A transformer bobbin needs 4 million solder terminals a year, fitted by the row, each joining a wrapped winding lead to a circuit board. Measured from the face of the glass-filled PBT rail, the blind hole is 0.82 mm by 1.5 to a depth of 3.2, then 0.82 by 1.2 to its floor at 5.0; the other way, the board's top is 6.0 off, 1.6 thick, with a 1.6 round hole that the terminal should pass by 2 to 3.5. The lead is wrapped between rail and board, pulls with 10 N in any direction, is dip-soldered there and carries 3 A.

At 4 million a year, a flat outline stamped from 0.8 strip is the natural form: point, shoulders and barbs come in one cut. Tinning afterwards covers the cut edges, so they solder.

The post is 0.8 x 1.0, with a diagonal of 1.28 in the 1.6 hole. Hard phosphor bronze yields at about 550 MPa, so the post bears 59 N·mm the weak way. That holds 10 N out to 5.9 mm, or 4.6 diagonally, short of the full 6. So the wider shank runs on 2.0 out of the rail. That leaves the post at most 4.0 mm of lever, or 40 N·mm against the 46 that it bears diagonally. At the rail's face the pull makes up to 60 N·mm, and the shank's 0.8 x 1.48 bears 76 diagonally. The lead may thus be wrapped anywhere between rail and board.

The post is 8.5 long and comes 2.9 through the board. Above it the shank widens to 1.48, which gives the press tool a shoulder 2.0 short of the rail and fills the hole's width against side load. Two pairs of barbs, 1.6 and 1.3 across, each bite 0.05 a side into their own step. They ramp in at 14° and stand square against pulling out; the grip needs a pull test after soldering. A tapered tip finds the board hole.

CAD program (OpenSCAD, mm):

```openscad
// Pin. Flat solder pin; its barbs ramp in and stand square against pulling out.
// It stands on its point at z = 0; the rail's face is at z = 10.5, with the hole above it.

$fn = 96;

FOOT_H = 6.0;  // from the rail's face to the board's top
PIN_T = 0.8;
TIP_L = 0.8;
PIN_W = 1.0;  // along the hole's wide side
TIP_W = 0.4;
PIN_OUT = 4.5;  // below the board's top
SLIP = 0.02;
SEATS = [[1.5, 3.2], [1.2, 5.0]];  // width and depth of the hole's steps: each barb has a fresh wall to bite
SHANK_L = 1.8;  // fills the first step and takes the side load
SHANK_OUT = 2.0;  // the shank runs so far out of the rail, where a lead's pull bends the pin most
BARB_L = 0.8;
BARB_H = 0.2;
BITE = 0.05;  // each crest bites so deep into its wall
FREE_L = PIN_OUT + FOOT_H;

// One edge of the pin as [half width, height]: point, post, shoulder to press on, shank and two barbs.
function pin_edge() =
    let (shank = (SEATS[0][0] - SLIP) / 2)
    concat(
        [[TIP_W / 2, 0], [PIN_W / 2, TIP_L], [PIN_W / 2, FREE_L - SHANK_OUT], [shank, FREE_L - SHANK_OUT], [shank, FREE_L + SHANK_L]],
        [for (seat = SEATS)
            let (crest = seat[0] / 2 + BITE, top = FREE_L + seat[1])
            each [[crest - BARB_H, top - BARB_L], [crest, top - BARB_L], [crest - BARB_H, top]]]
    );

module pin() {
    edge = pin_edge();
    other_edge = [for (i = [len(edge) - 1 : -1 : 0]) [-edge[i][0], edge[i][1]]];
    rotate([90, 0, 90])
        linear_extrude(height = PIN_T, center = true)
            polygon(concat(edge, other_edge));
}

pin();
```
